The frame of a swimming tank robot has two side plates, joined by a cross plate at three stations. One design should serve all three. Dimensions are in mm from the centreline (x, to port) and the hull's underside (z).

- Side plates: inner faces at x = ±82, with clearance holes for M5 at z = 40 and 205.
- Keel plate below, top at z = 6; deck above, underside at z = 236.
- Front station: a gearbox with M5 threads at x = ±45, z = 138 and 168.
- Stern station: an M10 lifting eye at (0, 115), pulled square to the plate with 1,110 N, and an M20 × 1.5 cable socket at (56, 106) that must earth the frame.
- Rear two stations: a 4.9 mm guide bush at (77.5, 228).
- Cables pass within x = ±25, z = 196 to 210, and one at x = 35, z = 76; at the stern station, two of 4 mm pass at x = ±30, z = 216.
- Immersed in oil; 60 needed a year.

Three different plates would mean three programs and three chances to fit the wrong one, so a single plate carries every station's holes and each place leaves some unused. It is 164 × 230 mm, laser-cut from 10 mm 6061-T6, then drilled and tapped.

The thickness comes from the edges: M5 threads, 12 mm deep, go into them from both sides. The eye sets the windows. With 1,110 N in the middle of a 164 mm span, the weakest section is at the eye itself, where 56 mm of height is left between windows, less the eye's 10 mm hole: 555 × 82 / (46 × 10² / 6) = 59 MPa, about a fifth of yield.

The upper window, 110 × 40, passes the cable bundle and the stern's two cables, and the lower one, 132 × 68, the single lead. The socket's M20 thread stays bare metal, so that it earths the frame. The guide bush's hole leaves only 2 mm to the plate's edge, which is enough: at the middle station the wire presses the bush inboard, away from that edge, and at the stern, where a slanting pull on the wire may press it outboard, the side plate backs the edge.

The part in CadQuery (millimetres):

```python
"""Bulkhead. Drawn in the hull's x and z; one pattern of holes serves all three."""

import cadquery as cq


def both(points):
    """The points and their mirror images, with the first coordinate negated."""
    return [(side * p[0], *p[1:]) for p in points for side in SIDES]


SIDES = (1, -1)  # port, starboard
PITCH = {3: 0.5, 4: 0.7, 5: 0.8, 6: 1, 10: 1.5, 12: 1.5, 16: 1.5, 20: 1.5}
CLEAR = {3: 3.4, 4: 4.5, 5: 5.5, 6: 6.6, 10: 11}
KEEL_T = 6
DECK_Z = 236
FRAME_T = 10
CHEEK_IN = 82
BULKHEAD_SCREW_Z = (40, 205)
STERN_EYE_Z, STERN_PLUG, STERN_PLUG_D = 115, (56, 106), 20
WIRE_HOLE = 5
GAP_X, GAP_Z = 77.5, 228  # the guide bush
BOX_SCREWS = both([(45, 138), (45, 168)])


def window(x, y, width, height, radius=12):
    return (
        cq.Workplane("XY")
        .center(x, y)
        .rect(width, height)
        .extrude(FRAME_T)
        .edges("|Z")
        .fillet(radius)
    )


def tapped(side, d, depth):
    """Blind threads, with the tap drill's run-out under them."""
    places = cq.Workplane("YZ", origin=(side * CHEEK_IN, 0, 0)).pushPoints(
        [(z, FRAME_T / 2) for z in BULKHEAD_SCREW_Z]
    )
    thread = places.circle(d / 2).extrude(-side * depth, combine=False)
    drill = places.circle((d - PITCH[d]) / 2).extrude(-side * (depth + 2.5 * PITCH[d]), combine=False)
    return thread.union(drill)


plate = cq.Workplane("XY").box(
    2 * CHEEK_IN, DECK_Z - KEEL_T, FRAME_T, centered=(True, False, False)
).translate((0, KEEL_T, 0))

for opening in [(-11, 204, 110, 40), (0, 50, 132, 68), (0, 156, 64, 32), (-44, 110, 44, 28, 10)]:
    plate = plate.cut(window(*opening))

plate = (
    plate.faces(">Z").workplane(origin=(0, 0, 0))
    .pushPoints(BOX_SCREWS).hole(CLEAR[5])
    .faces(">Z").workplane(origin=(0, 0, 0))
    .pushPoints([(0, STERN_EYE_Z)]).hole(10)
    .faces(">Z").workplane(origin=(0, 0, 0))
    .pushPoints([STERN_PLUG]).hole(STERN_PLUG_D)  # a bare thread, which earths the frame
    .faces(">Z").workplane(origin=(0, 0, 0))
    .pushPoints([(GAP_X, GAP_Z)]).hole(WIRE_HOLE)
)

for side in SIDES:
    plate = plate.cut(tapped(side, 5, 12))

result = plate
```
